Three small servo motors aim a robot's tool through toothed belts. Design one pulley that serves all three: 24 teeth, profile 5M, for a belt 9 mm wide.

Measured from the motor's face, the shaft has an 18 mm shoulder at 4 mm and ends at 30 mm. It is 14 mm across, with a key 5 mm wide that stands 2 mm proud and has 16 mm of straight flank. The belt runs from 22 to 31 mm. A cap with a spigot of 11.8 × 1.5 mm seats at 32 mm, drawn inward by a screw in the shaft's end. On two motors the cap is 43 mm across and guides the belt's outer edge. On the third it is only 32 mm, because there the pulley must enter a slack belt end-on.

Stay within 50 mm diameter. Peak torque is 210 / (50 × 38/24 × 0.7) = 3.8 Nm, at up to 4,800 rpm with constant reversals. We need 1,200 a year.

One pulley for three motors means it may have a guide flange on the motor's side only. The outer end stays open, so the third motor's pulley can slip into its belt; on the other two the large cap is the second flange.

The toothed rim is 11 mm wide for the 9 mm belt, and the flange is 43 mm across. A 24 mm hub runs back 17 mm from the rim to the shaft's shoulder, which sets the belt's line without shims. The outer end stands 2 mm past the shaft. The cap's 1.5 mm spigot therefore never touches the shaft, and the screw clamps the pulley itself.

Aluminium keeps the inertia low for the constant reversals, and it is strong enough at the key: 3,800 / 7 = 543 N on 2 × 16 mm is 17 MPa. The keyway leaves more than 2 mm of wall in the hub. The pulley is turned from bar, its grooves are milled and its keyway is broached.

The part in build123d (millimetres):

```python
"""Motor pulley."""

import math
from functools import cache
from types import SimpleNamespace as Sizes
from build123d import *

HOME = Location()
DOWN = Rot(180, 0, 0)
LEAD_IN = 1
EDGE_BREAK = 0.5
SMALL_MOTOR = Sizes(frame=60, ears=7.5, circle=70, screw=5, pilot=50, pilot_high=3, stator=68, brake=98, length=120, shaft=14, shaft_long=30, shoulder=4, key=5, key_high=2, sockets=((39, 40), (39, 78)), socket=16)
KEYWAY_OVER = 0.3
BELT_PITCH = 5
BELT_LINE = 0.57
BELT_GROOVE_R = 1.6
BELT_GROOVE_DEEP = 2.2
BELT_TIP_R = 0.4
SMALL_TEETH = 24
PULLEY_FACE = 11
PULLEY_RIM = 1.5
PULLEY_RIM_OVER = 3
PULLEY_HUB = 24
PULLEY_OUT = 21  # from a motor's face to its pulley's teeth


def up(z):
    return Pos(0, 0, z)


CUT = Mode.SUBTRACT
STANDING = (Align.CENTER, Align.CENTER, Align.MIN)


def level(z):
    return Plane.XY.offset(z)


def outline(*points, arc_through=None):
    """A face through the points, closed by a line or an arc; a third number rounds that corner."""
    with BuildSketch() as shape:
        with BuildLine():
            Polyline(*[point[:2] for point in points], close=not arc_through)
            if arc_through:
                ThreePointArc(points[-1][:2], arc_through, points[0][:2])
        make_face()
        for x, y, radius in (point for point in points if len(point) == 3):
            fillet(shape.vertices().sort_by_distance((x, y, 0))[0], radius)
    face = shape.face()
    return face if face.normal_at().Z > 0 else -face


def turned(*points, at=HOME, mode=Mode.ADD):
    """Revolves a profile of (radius, z) about the z of a place."""
    revolve(at * (Plane.XZ * outline(*points)), Axis.Z.located(at), mode=mode)


def stepped(*steps, at=HOME, mode=Mode.ADD):
    """Cylinders of (diameter, from, to) along the z of a place."""
    with BuildPart() as stack:
        for d, start, end in steps:
            with Locations(up(min(start, end))):
                Cylinder(d / 2, abs(end - start), align=STANDING)
    with Locations(at):
        add(stack.part, mode=mode)


def bored(*steps, at=HOME):
    stepped(*steps, at=at, mode=CUT)


def lead_in(d, mouth, size=LEAD_IN):
    """Chamfers a bore at a place whose z points out of it."""
    turned((0, 0), (d / 2 + size, 0), (d / 2, -size), (0, -size), at=mouth, mode=CUT)


def keyway(bore, wide, high, start, end, root=0.0):
    """A hub's keyway toward +x, to DIN 6885."""
    floor, corner = bore / 2 + high + KEYWAY_OVER, (root,) if root else ()
    extrude(level(start) * outline((0, -wide / 2), (floor, -wide / 2, *corner), (floor, wide / 2, *corner), (0, wide / 2)), end - start, mode=CUT)


def pulley_radius(teeth):
    return teeth * BELT_PITCH / math.tau - BELT_LINE


def pulley_teeth(teeth):
    """A 5M toothed rim from z = 0 up, with a guide flange under it."""
    tip = pulley_radius(teeth)
    with BuildSketch() as rim:
        Circle(tip)
        with PolarLocations(tip - BELT_GROOVE_DEEP + BELT_GROOVE_R + 1, teeth):
            SlotCenterToCenter(2, 2 * BELT_GROOVE_R, mode=CUT)
        fillet(rim.vertices().filter_by(lambda corner: Vector(corner).length > tip - 0.01), BELT_TIP_R)
    extrude(rim.sketch, PULLEY_FACE)
    stepped((round(2 * (tip + PULLEY_RIM_OVER)), -PULLEY_RIM, 0))


def keyed_pulley(bore, key, key_high, hub, hub_long):
    with BuildPart() as pulley:
        pulley_teeth(SMALL_TEETH)
        stepped((hub, -hub_long, 0))
        bored((bore, -hub_long, PULLEY_FACE))
        lead_in(bore, up(-hub_long) * DOWN, EDGE_BREAK)
        keyway(bore, key, key_high, -hub_long, PULLEY_FACE)
    return pulley.part


@cache
def make_motor_pulley():
    return keyed_pulley(SMALL_MOTOR.shaft, SMALL_MOTOR.key, SMALL_MOTOR.key_high, PULLEY_HUB, PULLEY_OUT - SMALL_MOTOR.shoulder)


result = make_motor_pulley()
```
